This is the rotating top of an outer-rotor drone motor: it joins magnet ring, shaft and propeller. Heights are measured down from the propeller's seat. The propeller fixes with four M4 screws on a 32 mm circle; the shaft is 16.04 mm in the joint, with a 19 mm collar above the seat, and a spring washer on the upper bearing presses up at 19.3 mm. The magnet ring (93 mm outside, 88 mm bore, 330 g) has its top edge at 16 mm and the magnets in its bore from 21 mm down, and must run true to the shaft, as the air gap is only 0.5 mm. Windings reach up to 17 mm, out to a radius of 38 mm, and need cooling air. A light cover takes four M3 screws on a 62 mm circle, at 9 mm; its eight air openings lie between radii of 26 and 38 mm, the nearest 22.5° to either side of each screw. Loads are 210 N of lift and 9.5 N m at 2,900 rpm, outdoors. 16,000 a year.

Sixteen thousand a year and a shape full of openings call for a die casting, in A380. Casting alone will not hold a 0.5 mm air gap, so the 16 mm bore and the 88.14 mm ring seat are turned in one chucking and share one axis. Both are press fits: 0.04 mm on the shaft, 0.14 mm in the ring.

Lift goes from the propeller seat into the shaft's collar, which the bell cannot pass. The web therefore carries only the ring, the light cover and the torque, 9.5 / 0.044 = 216 N at the seat. It is 3 mm thick, with eight openings for air. Its M3 posts end 2 mm above the windings.

The hub is cored from below to keep the walls even. Four posts in it give the M4 threads 11 mm of length. Bell, shaft and ring are balanced together with putty, to G 6.3.

The part in build123d (millimetres):

```python
"""Motor bell: z runs up along the shaft, and the propeller's seat is at z = 76."""

import math
from build123d import *

DRAFT = 1
RING_D = 93
RING_SEAT = 88.14
RING_TOP = 60
HUB_FOOT = 56.7
WEB_TOP = 67
HUB_TOP = 76
HUB_D = 44
HUB_BORE = 16
COVER_SCREW_R = 31
PROP_SCREW_R = 16
FRONT = Plane.XZ


def ring(radius, count, start=0):
    return [(radius * math.cos(a), radius * math.sin(a)) for a in (math.radians(start + 360 * k / count) for k in range(count))]


def outline(points, inset=0):
    """A face through corners (x, y) or (x, y, radius), its edges moved inward by inset."""
    spots = [Vector(*p[:2]) for p in points]
    hand = math.copysign(1, sum(a.cross(b).Z for a, b in zip(spots, spots[1:] + spots[:1])))
    corners = []
    for k, p in enumerate(spots):
        a, b = (p - spots[k - 1]).normalized(), (spots[(k + 1) % len(spots)] - p).normalized()
        turn = math.atan2(a.cross(b).Z, a.dot(b))
        p = p + Vector(0, 0, hand).cross(a + b).normalized() * (inset / math.cos(turn / 2))
        r = max(points[k][2] - inset * hand * math.copysign(1, turn), 0.2) if any(points[k][2:]) else 0
        reach = r * math.tan(abs(turn) / 2)
        corners.append([p - a * reach, p + (b - a).normalized() * (r / math.cos(turn / 2) - r), p + b * reach] if r else [p])
    edges = []
    for here, there in zip(corners, corners[1:] + corners[:1]):
        edges += [Edge.make_three_point_arc(*here)] if len(here) > 1 else []
        edges += [Edge.make_line(here[-1], there[0])] if (there[0] - here[-1]).length > 1e-6 else []
    return Face(Wire(edges))


def prism(points, z0, z1, draft=DRAFT, on=Plane.XY, inset=0):
    """An outline drawn at z0 and extruded to z1, narrowing by draft."""
    solid = Solid.extrude(outline(points, inset).moved(Pos(0, 0, z0)), (0, 0, z1 - z0))
    if draft:
        walls = [f for f in solid.faces() if abs(f.normal_at().Z) < 0.5]
        solid = solid.draft(walls, Plane((0, 0, z0), z_dir=(0, 0, z1 - z0)), draft)
    return solid.moved(on.location)


def rod(spot, d, z0, z1, draft=0, on=Plane.XY):
    foot, length = Plane((*spot, z0), x_dir=(0.6, 0.8, 0), z_dir=(0, 0, z1 - z0)), abs(z1 - z0)
    tip = d / 2 - length * math.tan(math.radians(draft))
    return (Solid.make_cone(d / 2, tip, length, foot) if draft else Solid.make_cylinder(d / 2, length, foot)).moved(on.location)


def spun(profile, on=Plane.XY):
    """A profile of (radius, z) or (radius, z, fillet) revolved about z."""
    return Solid.revolve(outline(profile).moved(FRONT.location), 360, Axis.Z).moved(on.location * Rot(0, 0, 11))


def pocket(points, z0, z1, draft=DRAFT, on=Plane.XY, inset=0):
    add(prism(points, z0, z1, draft, on, inset), mode=Mode.SUBTRACT)


def bosses(spots, d, z0, z1, draft=DRAFT, on=Plane.XY):
    add([rod(spot, d, z0, z1, draft, on) for spot in spots])


def holes(spots, d, z0, z1, draft=0, on=Plane.XY):
    add([rod(spot, d, z0, z1, draft, on) for spot in spots], mode=Mode.SUBTRACT)


def turned(profile, on=Plane.XY, mode=Mode.ADD):
    add(spun(profile, on), mode=mode)


STOCK = 0.5  # left on cast faces that are machined
PROP_SCREWS, BELL_SCREWS = ring(PROP_SCREW_R, 4, 45), ring(COVER_SCREW_R, 4, 45)
VENT = [(26, -4.5, 1.5), (38, -9, 2), (38, 9, 2), (26, 4.5, 1.5)]
cast = False

# With its shaft and magnet ring it is balanced in two planes to ISO 21940 G 6.3, by epoxy putty under the web and in the ring's mouth; the putty is not drawn
r, spigot, hub, bore = RING_D / 2, RING_SEAT / 2, HUB_D / 2, HUB_BORE / 2
if cast:
    rim = [(r + STOCK, RING_TOP + 1.6), (r + STOCK - 0.1, RING_TOP - STOCK), (spigot + STOCK + 0.2, RING_TOP - STOCK), (spigot + STOCK, RING_TOP - 4)]
    nose = [(10, HUB_FOOT), (bore - STOCK, HUB_FOOT), (bore - 1, HUB_TOP + STOCK), (hub - 0.3, HUB_TOP + STOCK)]
else:
    rim = [(r, RING_TOP + 2), (r, RING_TOP), (spigot, RING_TOP), (spigot, RING_TOP - 3.5), (spigot - 0.5, RING_TOP - 4)]
    nose = [(10, HUB_FOOT), (bore, HUB_FOOT), (bore, HUB_TOP), (hub - 0.3, HUB_TOP)]
with BuildPart() as piece:
    turned([(hub, WEB_TOP), (r - 6.5, WEB_TOP), *rim, (spigot - 2.8, RING_TOP - 4), (spigot - 3.1, WEB_TOP - 4.8), (r - 7.5, WEB_TOP - 3),
            (hub - 2.8, WEB_TOP - 3, 1), (hub - 3.2, HUB_TOP - 4, 1), (12.4, HUB_TOP - 4, 1), (11.8, HUB_FOOT + 2), *nose])
    bosses(PROP_SCREWS, 9.4, HUB_TOP - 1, WEB_TOP - 2, 2)
    bosses(BELL_SCREWS, 7, WEB_TOP - 1, WEB_TOP - 6, 3)
    for k in range(8):
        pocket(VENT, WEB_TOP - 3, WEB_TOP, 3, Plane.XY.rotated((0, 0, 22.5 + 45 * k)))
    if cast:
        holes(PROP_SCREWS, 3, WEB_TOP - 2, HUB_TOP - 3, 1.5)
    else:
        holes(PROP_SCREWS, 4, WEB_TOP - 2, HUB_TOP)
        holes(BELL_SCREWS, 3, WEB_TOP - 6, WEB_TOP)

result = piece.part
```
